A surveying instrument turns on a vertical axis, and this is the turning half of it. Heights are from the instrument's seat.

- It runs in a hardened steel sleeve, bore 17 mm, from 4 to 78 mm. Its tilt in the sleeve must stay under 10 seconds of arc from −20 to 50 °C.
- A thrust ball ring, 17 × 30 × 9 mm, stands on the sleeve and carries the housing: 50 N, and 14 N more with a receiver.
- The housing rests at 92 mm, with a 20 mm bore and four M4 screws at ±15 mm in both directions.
- A level sits on top, on three M2 screws at radius 7.2 mm.
- A 3 mm peg for a slip ring hangs below the housing at radius 26.5 mm.
- A laser of 9 mm diameter shines down the axis from inside; its lead leaves sideways at the top.
- A nut below, at most 21 mm across, keeps the parts together when lifted.

Yearly need: 2,500.

Ten seconds over 74 mm of sleeve is 0.0036 mm, so I lap the spindle to its own sleeve with 0.003 mm of play, which is 8 seconds. It must grow as the sleeve does, so it is steel too: 16MnCr5, turned and drilled soft, case-hardened, then ground and lapped. The threads and the peg's hole are masked from the carbon, as a hard case would make such fine threads brittle.

Only the ends guide. Two journals, at 3.75 to 22 mm and 60 to 87 mm, are finished; between them the shaft drops to 16 mm, which leaves less to lap. The lower one stands 0.25 mm out of the sleeve, so that the nut tightens against it and not against the sleeve.

A 60 mm flange, 5 mm thick, sits on the ball ring at 87 mm and meets the housing at 92 mm. It takes the four M4 threads and the peg's hole. A 2 mm high spigot centres the housing and carries the level's threads.

The bore is 9 mm right through for the laser. A slot in the flange's top and a 4.4 mm cross hole lead its wire out. The lower end is 14 mm, for the nut's thread, with an undercut before the journal.

The model, in FreeCAD:

```python
"""Pan spindle."""

import FreeCAD as App
import Part
from FreeCAD import Vector
from math import cos, radians, sin

LEVEL_D = 20
LEVEL_SCREW_R = 7.2
LEVEL_SCREW_TURNS = (30, 150, 270)
CEILING_Z = 92
PEG_R = 26.5
SPINDLE_D = 17
SPINDLE_FLANGE_Z = 87
SPINDLE_SCREW = 15
SLEEVE_BOTTOM = 4
LAPPED = 0.003  # play of the spindle in its sleeve, on the diameter
EY = Vector(0, 1, 0)
EZ = Vector(0, 0, 1)
PITCH = {1.6: 0.35, 2: 0.4, 2.5: 0.45, 3: 0.5, 4: 0.7, 5: 0.8, 6: 1, 8: 1.25}


def polar(r, turn, *z):
    return (r * cos(radians(turn)), r * sin(radians(turn)), *z)


def revolved(*corners):
    """Corners (diameter, z) revolved about z; a third number chamfers the corner."""
    corner_points = [Vector(c[0] / 2, 0, c[1]) for c in corners]
    points = []
    for k, corner in enumerate(corners):
        at = corner_points[k]
        if len(corner) > 2:
            back = (corner_points[k - 1] - at).normalize()
            on = (corner_points[(k + 1) % len(corners)] - at).normalize()
            points += [at + back * corner[2], at + on * corner[2]]
        else:
            points.append(at)
    solid = Part.Face(Part.makePolygon(points + points[:1])).revolve(Vector(0, 0, 0), EZ, 360)
    if solid.Volume < 0:
        solid.reverse()
    return solid


def bore(at, way, d, depth, tap=0, tap_depth=0, ream=False):
    """A drilled hole, as deep as its full diameter goes."""
    thread = [(tap, tap_depth), (d, tap_depth)] if tap else []
    hole = revolved((0, -0.5), (tap or d, -0.5), *thread, (d, depth + 0.3 * d * ream), (0, depth + 0.3 * d))
    hole.Placement = App.Placement(Vector(*at), App.Rotation(EZ, way))
    return hole


def tapped(at, way, size, depth):
    step = PITCH[size]
    return bore(at, way, round(size - step, 2), depth + 2 * step, size, depth)


LEVEL_SCREWS = [polar(LEVEL_SCREW_R, a) for a in LEVEL_SCREW_TURNS]
SPINDLE_SCREWS = [(x, y) for x in (-SPINDLE_SCREW, SPINDLE_SCREW) for y in (-SPINDLE_SCREW, SPINDLE_SCREW)]
SPIGOT_TOP = CEILING_Z + 2
PLUMMET_D = 9
LEAD_SLOT_W = 5.56
LEAD_SLOT_Z = SPINDLE_FLANGE_Z + 1.2
SPINDLE_HOLES = ([tapped((*at, CEILING_Z), -EZ, 4, 6.5) for at in SPINDLE_SCREWS]
                 + [bore((0, -PEG_R, CEILING_Z), -EZ, 2.98, 6, ream=True)]
                 + [tapped((*at, SPIGOT_TOP), -EZ, 2, 4.5) for at in LEVEL_SCREWS]
                 + [bore((0, LEVEL_D / 2 + 3, LEAD_SLOT_Z + 2.3), -EY, 4.4, LEVEL_D / 2)])
JOURNAL_D, JOURNALS = SPINDLE_D - LAPPED, [(SLEEVE_BOTTOM - 0.25, 22), (60, SPINDLE_FLANGE_Z)]

(low, low_end), (high, flange) = JOURNALS
spindle = revolved(
    (PLUMMET_D, -4), (14, -4, 0.7), (14, low - 1.6), (12.6, low - 1.6), (12.6, low),
    (JOURNAL_D, low, 0.4), (JOURNAL_D, low_end), (16, low_end), (16, high), (JOURNAL_D, high),
    (JOURNAL_D, flange), (60, flange, 0.4), (60, CEILING_Z, 0.4), (LEVEL_D - 0.02, CEILING_Z),
    (LEVEL_D - 0.02, SPIGOT_TOP, 0.3), (PLUMMET_D, SPIGOT_TOP))

# lead slot, round at its inner end and open at the rim
r = LEAD_SLOT_W / 2
slot_start = LEVEL_D / 2 + 0.2
slot_end = slot_start + 30
left, right = Vector(-r, slot_start + r, LEAD_SLOT_Z), Vector(r, slot_start + r, LEAD_SLOT_Z)
far_left, far_right = Vector(-r, slot_end, LEAD_SLOT_Z), Vector(r, slot_end, LEAD_SLOT_Z)
slot_wire = Part.Wire([
    Part.Arc(left, Vector(0, slot_start, LEAD_SLOT_Z), right).toShape(),
    Part.LineSegment(right, far_right).toShape(),
    Part.LineSegment(far_right, far_left).toShape(),
    Part.LineSegment(far_left, left).toShape(),
])
lead_slot = Part.Face(slot_wire).extrude(Vector(0, 0, CEILING_Z - LEAD_SLOT_Z))

spindle = spindle.cut(lead_slot)
for hole in SPINDLE_HOLES:
    spindle = spindle.cut(hole)

result = spindle.removeSplitter()
Part.show(result)
```
